- Seals the gap between a mixer's fixed top and its orbiting cup carrier against drips.
- Datum: the housing's top face, z = 0, on the opening's axis; mm.
- Housing: hole 43 across, with a recess 47 across and 1 deep above it; the wall is 2.5 thick in all.
- Carrier: round groove of radius 1.25, centred on a circle of radius 12.8, at z -4.
- Motion: the carrier runs 2.25 off centre, up to 50 times a second, and twists about 5° each way as it does. When pressed it dips about 1.7 and leans 2.2°, which shifts its groove another 0.8 to one side.
- The cup covers it from above. Its hub is 14 in radius at most up to z 4, and its skirt hangs to z 4 outside radius 28.
- Liquid that runs in under the skirt must not reach the hole.
- Must stay seated without glue; splashed with water and ethanol.
- 8,000 a year.

Fifty flexings a second call for a thin, soft membrane, so the boot is moulded in liquid silicone. A curved fold 0.6 mm thick spans the gap. Its 3.3 mm of sag gives it spare length for the offset, which reaches about 3.1 mm when the carrier is pressed, and for the dip.

Both edges hold by elastic grip. The inner bead is moulded on a radius of 11.1 mm and stretched to 12.8 mm, or 15%. The outer rim is moulded 0.7 mm a side too large and squeezed into the hole, about 3%. The rim's groove is 1.5 mm high and takes the housing's edge, between a lip in the recess and a 2 mm flange below. Whether these grips hold against the shear and twist of the orbit has to be tested.

The rim rises 2.5 mm above the housing and slopes outward, so liquid meets a dam and runs away. It stands between the cup's hub and skirt and clears both through the whole orbit. The rim's groove faces outward and is an undercut, but the soft rim squeezes inward out of the mould's ring that forms it.

The model, in build123d:

```python
"""Boot. As moulded, from the housing's top; the carrier draws its bead one throw aside."""

from build123d import *

WALL = 2.5
OPENING_D, BOOT_D, BOOT_LIP, BOOT_DAM = 43, 47, 1, 2.5  # the boot lies in the top, under the cup, and its rim dams spills
GROOVE_R = 1.25
BOOT_T, BOOT_BEAD_AT, BOOT_SAG = 0.6, (12.8, -4), 3.3  # its bead as fitted: radius, and height from the housing's top
BOOT_STRETCH, BOOT_GRIP = 1.7, 0.7  # a side: the bead is stretched onto the carrier, and the rim squeezed into the housing
BOOT_FLANGE = 2  # thickness of the rim's flange under the housing's top


def boot_fold():
    """The middle line of the boot's fold, from bead to rim."""
    with BuildLine() as fold:
        SagittaArc((BOOT_BEAD_AT[0] - BOOT_STRETCH, BOOT_BEAD_AT[1]), (OPENING_D / 2 + BOOT_GRIP - 1, -WALL - BOOT_LIP / 2), -BOOT_SAG)
    return fold.edge()


inside, root, lip = [r + BOOT_GRIP for r in (OPENING_D / 2 - 1.7, OPENING_D / 2, BOOT_D / 2)]
with BuildPart() as boot:
    with BuildSketch(Plane.XZ):
        Polygon((inside, BOOT_DAM), (inside, -WALL - BOOT_FLANGE), (lip - 0.5, -WALL - BOOT_FLANGE), (lip, -WALL), (root, -WALL), (root, -BOOT_LIP),
                (lip, -BOOT_LIP), (lip, 0), (inside + BOOT_T, BOOT_DAM), align=None)
        SlotArc(boot_fold(), BOOT_T)
        with Locations(BOOT_BEAD_AT), Locations((-BOOT_STRETCH, 0)):  # it is stretched into the carrier's groove
            Circle(GROOVE_R)
    revolve(axis=Axis.Z)

result = boot.part
```
